In the speed governor of a music box, this gear takes the drive from a slow arbor to the next, faster one. It sits on a 3.03 mm seat against a 4 mm shoulder and meshes, at 20.5 mm between centres, with a 10-tooth steel pinion of module 0.5, 20° pressure angle and +0.4 profile shift, whose full-depth teeth leave no play and run from 1.5 mm behind the shoulder's face to 3.5 mm in front of it. A hub of 7 mm radius turns beside it, 30 mm from its own axis; if the winder is forced, the gear passes 0.24 N·m, and 60 a year are wanted.

Centres of 20.5 mm at module 0.5 make 82 teeth in the pair, so this wheel has 72 and steps the speed up 7.2 times. Its profile shift is −0.4, which balances the pinion's +0.4 and keeps the centre distance standard. The pinion leaves no play, so this wheel's teeth are cut 0.1 mm thin to provide it.

The wheel is brass C360, turned and then hobbed, and runs against the steel pinion. It is a plain disc 2 mm thick and 36.6 mm over the tips, which clears the neighbouring hub by 4.7 mm. The pinion is wider than the wheel on both sides, so a little end play does no harm.

The worst tooth load is 0.24 N·m / 18 mm = 13 N. At the tip of a single tooth it acts 1.1 mm above a root 0.97 mm thick, and bends it with 13 N × 1.1 mm × 6 / (2 mm × (0.97 mm)²), or about 46 MPa. Even soft C360 yields only at about 120 MPa. The bore is reamed to 3 mm and presses onto the seat.

CAD program (CadQuery, mm):

```python
"""Second wheel."""

from math import acos, cos, degrees, pi, radians, sin, tan
import cadquery as cq


def polar(r, angle):
    return r * cos(radians(angle)), r * sin(radians(angle))


SECOND_GEAR = (0.5, 72, -0.4)
BACKLASH = 0.1
WHEEL_T = 2


def gear(module, teeth, shift, backlash=BACKLASH):
    """An involute gear's outline, with a tooth on the x axis."""
    angle = radians(20)
    r = module * teeth / 2
    base, tip, root = r * cos(angle), r + module * (1 + shift), r - module * (1.25 - shift)

    def half(q):
        """Half the tooth's angle at radius q."""
        thickness = pi * module / 2 + 2 * shift * module * tan(angle) - backlash
        roll = acos(base / q)
        return degrees(thickness / 2 / r + tan(angle) - angle - tan(roll) + roll)

    flank = [(q, half(q)) for q in (root, (root + tip) / 2, tip)]
    outline = cq.Workplane("XY").moveTo(*polar(root, -flank[0][1]))
    for k in range(teeth):
        up, down = ([polar(q, 360 * k / teeth + side * a) for q, a in flank] for side in (-1, 1))
        if k:
            outline = outline.lineTo(*up[0])
        outline = (
            outline.threePointArc(up[1], up[2])
            .lineTo(*down[2])
            .threePointArc(down[1], down[0])
        )
    return outline.close()


size = SECOND_GEAR
width = WHEEL_T
bore = 3

wheel = gear(*size).extrude(width).faces(">Z").workplane(origin=(0, 0, width)).hole(bore)

result = wheel
```
